- Job: close the back of a fibre-optic plug, seat its contact spring, and pass the cord's pull and twist into the plastic housing.
- Datum: the plug's nose, x = 0, with x toward the cord.
- Housing: bore 4.7 mm at x = 10.7, widening to 4.8 mm at its end, x = 17.5. Two opposite side windows run from x = 14.4 to 16.2 and are 2.8 mm high. Slits 3.2 mm wide, above and below, let the side arms spread by 0.4 mm each.
- Ferrule holder: hexagon 3.7 mm across flats, back face at x = 9.8; to be stopped after 1.0 mm.
- Spring: 2.85 mm outside, rear end at x = 16.3.
- A 1.72 mm guide tube passes through.
- Yarn is crimped on behind the housing, from x = 17.7 to 22.2, by a sleeve of 4.4 mm bore that closes to 4.0 mm.
- Pull 50 N. Quantity 400,000 a year.

The part has to hold 50 N and resist twist inside a 4.7 mm bore. It is turned from 4.7 mm square brass bar, C360, and nickel plated. Ahead of the tail it is turned round to 4.6 mm, but the collar keeps the square's corners, cut to 5.6 mm across. Two corners snap into the side windows, where they both catch and key; the other two lie in the slits. They bear on about 1.5 mm², which is 33 MPa at 50 N. A ramp from x = 14.4 to 15.6 spreads the arms on the way in.

The front face at x = 10.8 stops the holder. Behind it a 3.0 mm cup guides the spring, with 0.8 mm of wall, down to a floor at x = 16.3. A 2.0 mm bore lets the guide tube through. The tail is 4.0 mm across and knurled to bite the yarn, with a chamfered end. All of it is cut in one chucking, cup outward.

CAD program (FreeCAD, mm):

```python
"""SC rear body. From square bar: the collar's corners catch in the housing's windows and key it, so the cord can't twist the fibre."""

import FreeCAD as App
import Part
from FreeCAD import Vector

FERRULE_TRAVEL = 1.0
EDGE = 0.15
SC_FLANGE = (5.8, 9.8)
SC_SPRING = dict(wire=0.45, outer=2.85, active_coils=8, free_length=9.0, fitted_length=6.5)  # 9.7 N mated
SC_BODY_FRONT = SC_FLANGE[1] + FERRULE_TRAVEL
SC_SPRING_SEAT = SC_FLANGE[1] + SC_SPRING["fitted_length"]
SC_BAR, SC_BODY_D, SC_CUP_BORE, SC_BODY_BORE = 4.7, 4.6, 3.0, 2.0  # the spring's cup has a wall of 0.8
SC_COLLAR_D, SC_COLLAR = 5.6, (14.4, 15.6, 16.2)  # lead-in, crest, catch
SC_KNURL_D, SC_KNURL = 4.0, (17.7, 22.2)  # knurled for the yarn


def half_section(*corners):
    """Half the section of a round piece."""
    points = [Vector(x, d / 2, 0) for x, d in corners]
    return Part.Face(Part.makePolygon(points + points[:1]))


lead, crest, catch = SC_COLLAR
shoulder, end = SC_KNURL
bar = Part.makeBox(end, SC_BAR, SC_BAR, Vector(0, -SC_BAR / 2, -SC_BAR / 2)).rotated(Vector(0, 0, 0), Vector(1, 0, 0), 45)
body = (
    half_section((SC_BODY_FRONT + EDGE, SC_CUP_BORE), (SC_BODY_FRONT, SC_CUP_BORE + 2 * EDGE), (SC_BODY_FRONT, SC_BODY_D),
                 (lead, SC_BODY_D), (crest, SC_COLLAR_D), (catch, SC_COLLAR_D), (catch, SC_BODY_D), (shoulder, SC_BODY_D),
                 (shoulder, SC_KNURL_D), (end - EDGE, SC_KNURL_D), (end, SC_KNURL_D - 2 * EDGE),
                 (end, SC_BODY_BORE), (SC_SPRING_SEAT, SC_BODY_BORE), (SC_SPRING_SEAT, SC_CUP_BORE))
    .revolve(Vector(0, 0, 0), Vector(1, 0, 0), 360)
    .common(bar)
    .removeSplitter()
)

result = body
Part.show(result)
```
